A servo's motor pinion (10 teeth, module 0.3, shifted +0.4) turns at up to 19,000 rpm and 5.7 mN m, and drives this wheel 4.3:1 at 7.95 mm centres; with z up from the wheel's underside, the pinion's teeth reach from z = −0.9 to 1.3 mm. The wheel turns a steel pinion on the same axis through the pinion's own splined end: 12 teeth of module 0.3, shifted +0.3, turned down to 3.76 mm across and 2.5 mm long from z = 0. A neighbouring gear passes over it at z = 2.8, a fixed boss stands 6.8 mm from the axis, and 20,000 are needed a year, quiet and lightly greased.

This is the fastest mesh and the lightest loaded, so plastic suits it. The tooth force is 5.7 mN m / 1.5 mm = 3.8 N. Over a 1.2 mm face at module 0.3, with a form factor of about 3, bending is some 32 MPa; acetal yields near 65. It runs quietly on metal, and moulding makes teeth and splined hole in one shot.

The ratio asks for 43 teeth. Shifting them −0.4 matches the pinion and keeps the tips at 13.26 mm, which passes the fixed boss by 0.17 mm when the wheel is dropped in.

A 1.2 mm disc is too short to hold a pinion square, so a 6 mm hub carries the splined hole up to 2.5 mm, still 0.3 mm below the gear above. The hole is 3.7 mm over the splines, 0.06 mm tight. The splines take the torque and the press only holds the pinion in place.

CAD program (build123d, mm):

```python
"""First wheel."""

from math import acos, cos, pi, radians, sin, tan
from typing import NamedTuple
from build123d import *

class Gear(NamedTuple):
    module: float
    teeth: int
    shift: float
    thin: float

    @property
    def pitch_d(self):
        return self.module * self.teeth

    @property
    def tip_d(self):
        return self.pitch_d + 2 * self.module * (1 + self.shift)

    @property
    def root_d(self):
        return self.pitch_d - 2 * self.module * (1.25 - self.shift)


first_wheel = Gear(0.3, 43, -0.4, 0.04)
first_pinion = Gear(0.3, 12, 0.3, 0.01)
pressure_angle = 20  # degrees
first_face = 1.2
first_hub_d = 6
first_hub_h = 2.5
first_spigot = 3.7


def discs(z, d, places=((0, 0),)):
    with BuildSketch(Plane.XY.offset(z)) as sketch:
        with Locations(*places):
            Circle(d / 2)
    return sketch.sketch


def toothed(gear, z=0.0, tip_d=None):
    """Involute teeth, one of them on +x; tip_d cuts them short."""
    alpha, tip, root = radians(pressure_angle), (tip_d or gear.tip_d) / 2, gear.root_d / 2
    base = gear.pitch_d / 2 * cos(alpha)
    thickness = gear.module * (pi / 2 + 2 * gear.shift * tan(alpha)) - gear.thin

    def flank(r, side):
        roll = acos(min(base / r, 1))
        angle = side * (thickness / gear.pitch_d + tan(alpha) - alpha - tan(roll) + roll)
        return r * cos(angle), r * sin(angle)

    start = max(base, root)
    with BuildLine() as tooth:
        for side in (-1, 1):
            ThreePointArc(flank(start, side), flank((start + tip) / 2, side), flank(tip, side))
            if start > root:
                Line(flank(root, side), flank(start, side))
        RadiusArc(flank(tip, -1), flank(tip, 1), -tip)
        RadiusArc(flank(root, 1), Vector(flank(root, -1)).rotate(Axis.Z, 360 / gear.teeth), -root)
    rim = [edge.rotate(Axis.Z, k * 360 / gear.teeth) for k in range(gear.teeth) for edge in tooth.edges()]
    with BuildSketch(Plane.XY.offset(z)) as sketch:
        make_face(rim)
    return sketch.sketch


gear = first_wheel
face = first_face
mate = first_pinion
spigot_d = first_spigot
hub_d = first_hub_d
hub_h = first_hub_h
drop = 0
recess_d = 0

with BuildPart() as part:
    extrude(toothed(gear, -drop), face)
    if hub_d:
        extrude(discs(face - drop, hub_d), hub_h - face + drop)
    if drop:
        extrude(discs(-drop, recess_d), drop, mode=Mode.SUBTRACT)
    extrude(toothed(mate, tip_d=spigot_d), max(face, hub_h), mode=Mode.SUBTRACT)

result = part.part
```
